When a drone lands, its splayed legs try to spread; a cross-member between them must hold up to 2,550 N of pull. It bolts with one M5 screw to a flat clamp lug on each leg, 165 mm to either side of the centre and 304.9 mm above the ground. In between it has to pass under an equipment rack that is 218 mm wide with its underside at 305 mm, and over a launch tube that can rise to 269 mm. It is exposed to rain and grit. Sixty a year.

The straight line between the two screws runs into the rack, so the tie must dip. I cut it flat from 4.76 mm 7075: two eyes at screw height, sloping necks, and a bar from 277 to 293 mm. That leaves 12 mm under the rack and 8 mm over the raised tube.

The dip decides the material. The bar's middle lies 20 mm below the line of pull, so 2,550 N bends it as well. Tension gives 2,550 / (16 x 4.76) = 33 MPa and bending 51,000 / 203 = 251 MPa, 284 MPa in all. That is about where 6061 yields; 7075 goes to about 500 MPa.

The eyes are 12 mm across with 5.5 mm holes, and the necks widen to 18 mm where the direction changes. Anodising protects it outdoors.

The part in FreeCAD (millimetres):

```python
"""Leg tie. Ties leg to leg, and passes free under the rack.

The part is drawn lying flat: x runs across from the centre, y is the height above the ground, and z is the thickness.
"""

import math
import FreeCAD as App
import Part
from FreeCAD import Vector

CLEAR = {3: 3.4, 4: 4.5, 5: 5.5, 6: 6.6, 8: 8.5}

LEG_X = 148
LEG_Z = 435
LEG_SPLAY = 22
SOCKET_END = -120
STAY_T = 14
STAY_BOLT = -33
STAY_Z = SOCKET_END - STAY_T / 2
TIE_T = 4.76
TIE_BAR = (277, 293)


def tangents(circle0, circle1):
    """The angles at which the lower and the upper tangent touch two circles (x, y, radius)."""
    (x0, y0, r0), (x1, y1, r1) = circle0, circle1
    heading, spread = math.atan2(y1 - y0, x1 - x0), math.acos((r0 - r1) / math.hypot(x1 - x0, y1 - y0))
    return heading - spread, heading + spread


def rim(circle, angle):
    """The point of a circle at an angle."""
    x, y, r = circle
    return Vector(x + r * math.cos(angle), y + r * math.sin(angle), 0)


def corner(circle, a, b):
    """The point where the tangents that touch a circle at two angles meet."""
    x, y, r = circle
    return rim((x, y, r / math.cos((a - b) / 2)), (a + b) / 2)


def arc(circle, a, b):
    """The arc of a circle from one angle to another."""
    return Part.Arc(rim(circle, a), rim(circle, (a + b) / 2), rim(circle, b)).toShape()


def line(start, end):
    return Part.LineSegment(start, end).toShape()


LEG = App.Placement(Vector(LEG_X, 0, LEG_Z), App.Rotation(Vector(0, 1, 0), -LEG_SPLAY))
TIE_EYE = LEG.multVec(Vector(STAY_BOLT, 0, STAY_Z))

low, high = TIE_BAR
eye = (-TIE_EYE.x, TIE_EYE.z, 6)
elbow = (-130, 283, 9)
end = (-108, (low + high) / 2, (high - low) / 2)

arm_low, arm_high = tangents(eye, elbow)
neck_low, neck_high = tangents(elbow, end)
bar_low = corner(end, neck_low, -math.pi / 2)
inner = corner(elbow, arm_high, neck_high)

# The left half, from the middle of the bar round the eye and back
outline = Part.Wire([
    line(Vector(0, low, 0), bar_low),
    line(bar_low, rim(elbow, neck_low)),
    arc(elbow, neck_low, arm_low),
    line(rim(elbow, arm_low), rim(eye, arm_low)),
    arc(eye, arm_low, arm_high - 2 * math.pi),
    line(rim(eye, arm_high), inner),
    line(inner, rim(end, neck_high)),
    arc(end, neck_high, math.pi / 2),
    line(rim(end, math.pi / 2), Vector(0, high, 0)),
    line(Vector(0, high, 0), Vector(0, low, 0)),
])
half = Part.Face(outline).extrude(Vector(0, 0, TIE_T))
half = half.cut(Part.makeCylinder(CLEAR[5] / 2, TIE_T + 2, Vector(-TIE_EYE.x, TIE_EYE.z, -1)))

result = half.fuse(half.mirror(Vector(0, 0, 0), Vector(1, 0, 0))).removeSplitter()
Part.show(result)
```
